A small air cylinder needs a rear cover that lets air in and comes off for service. Datum: the body's rear face on the cylinder axis, depths inward.

- The body is threaded M22 x 1 to 7.5 mm deep. The 20 mm bore is full size from 9.8 mm on.
- The piston's back rests at 14 mm when the air is off. The cover must stop it there, yet let air act on its face.
- Seal with a 17 x 1.5 O-ring at up to 6 bar.
- Air comes through an M5 push-in fitting with 4.5 mm of thread, on the axis.
- A mounting plate runs past the rear face, 13 mm from the axis. The cover must turn freely beside it.
- Fitted with a spanner. 100 a year.

6 bar on the 20 mm bore pushes with only 188 N, which an M22 thread in aluminium carries easily. I turn the cap from 24 mm hexagon bar of 6061-T6 and anodise it with the threads masked.

The hexagon head is 4 mm thick. Its full corners would measure 27.7 mm and hit the plate, so they are turned down to 25.5, which clears it by 0.25.

The thread ends 6 mm in. Behind it a 19.9 mm spigot reaches 14 mm in, and its end face is the piston's stop. A recess, 14 mm across and 2 deep, lets air spread over the piston at once. The O-ring groove is 17.5 mm across and 2 wide, centred 11.5 mm in, where the bore is full size. It squeezes the cord from 1.5 to 1.25 mm, or by 17%.

A relief under the head lets the cap screw right home. The M5 port is tapped from outside.

The part in CadQuery (millimetres):

```python
"""Cylinder cap."""

import math
import cadquery as cq

BREAK = 0.3  # broken edges and small lead-ins
PITCH = {3: 0.5, 4: 0.7, 5: 0.8}
PORT = 5  # M5 pneumatic port
BLOCK_TAP_L = 6
BODY_X = (-62, 6)
POCKET_X = -23
BORE_D = 20
RETURN_L = 19
PISTON_X = POCKET_X - RETURN_L
PISTON_L = 6
PISTON_D = BORE_D - 0.1
GROOVE_D = 17.5
GROOVE_W = 2
GROOVE_AT = 2.5
CAP_THREAD = 22
CAP_THREAD_L = 6
CAP_RELIEF_D = 20.6
CAP_RELIEF_W = 1.5
CAP_AF = 24
CAP_HEAD = 4
CAP_CORNERS = 25.5
CAP_REACH = PISTON_X - PISTON_L - BODY_X[0]
CAP_RECESS = (14, 2)


def core(d):
    """Tap drill of a coarse thread."""
    return d - PITCH[d]


def hexagon(af, z0, z1):
    """A hexagon about z with flats toward y, its corners chamfered at 30 degrees."""
    drop = 0.1 * af * math.tan(math.radians(30))
    turned = (
        cq.Workplane("XZ")
        .polyline([(0, z0), (0.49 * af, z0), (0.59 * af, z0 + drop), (0.59 * af, z1 - drop), (0.49 * af, z1), (0, z1)])
        .close()
        .revolve(360, (0, 0, 0), (0, 1, 0))
    )
    return (
        cq.Workplane("XY", origin=(0, 0, z0))
        .polygon(6, af / math.cos(math.radians(30)))
        .extrude(z1 - z0)
        .intersect(turned)
    )


def seal_groove(middle, root, width):
    """The O-ring's groove in the cap's spigot, as (radius, z), rising."""
    return [(PISTON_D / 2, middle - width / 2), (root / 2, middle - width / 2), (root / 2, middle + width / 2), (PISTON_D / 2, middle + width / 2)]


r, thread = PISTON_D / 2, CAP_THREAD / 2
head = hexagon(CAP_AF, -CAP_HEAD, 0).intersect(
    cq.Workplane("XY").circle(CAP_CORNERS / 2).extrude(-CAP_HEAD)
)

# relief, M22 x 1 thread and the sealed spigot that stops the piston
spigot = (
    cq.Workplane("XZ")
    .polyline([
        (0, 0), (CAP_RELIEF_D / 2, 0), (CAP_RELIEF_D / 2, CAP_RELIEF_W), (thread, CAP_RELIEF_W), (thread, CAP_THREAD_L - thread + r), (r, CAP_THREAD_L),
        *seal_groove(CAP_REACH - GROOVE_AT, GROOVE_D, GROOVE_W), (r, CAP_REACH - BREAK), (r - BREAK, CAP_REACH), (0, CAP_REACH),
    ])
    .close()
    .revolve(360, (0, 0, 0), (0, 1, 0))
)

cap = head.union(spigot)
# the recess lets the air reach the piston's face
cap = cap.faces(">Z").workplane(origin=(0, 0, 0)).cboreHole(core(PORT), CAP_RECESS[0], CAP_RECESS[1])
cap = cap.faces("<Z").workplane(origin=(0, 0, 0)).cskHole(PORT, PORT + 0.2, 90, BLOCK_TAP_L)

result = cap
```
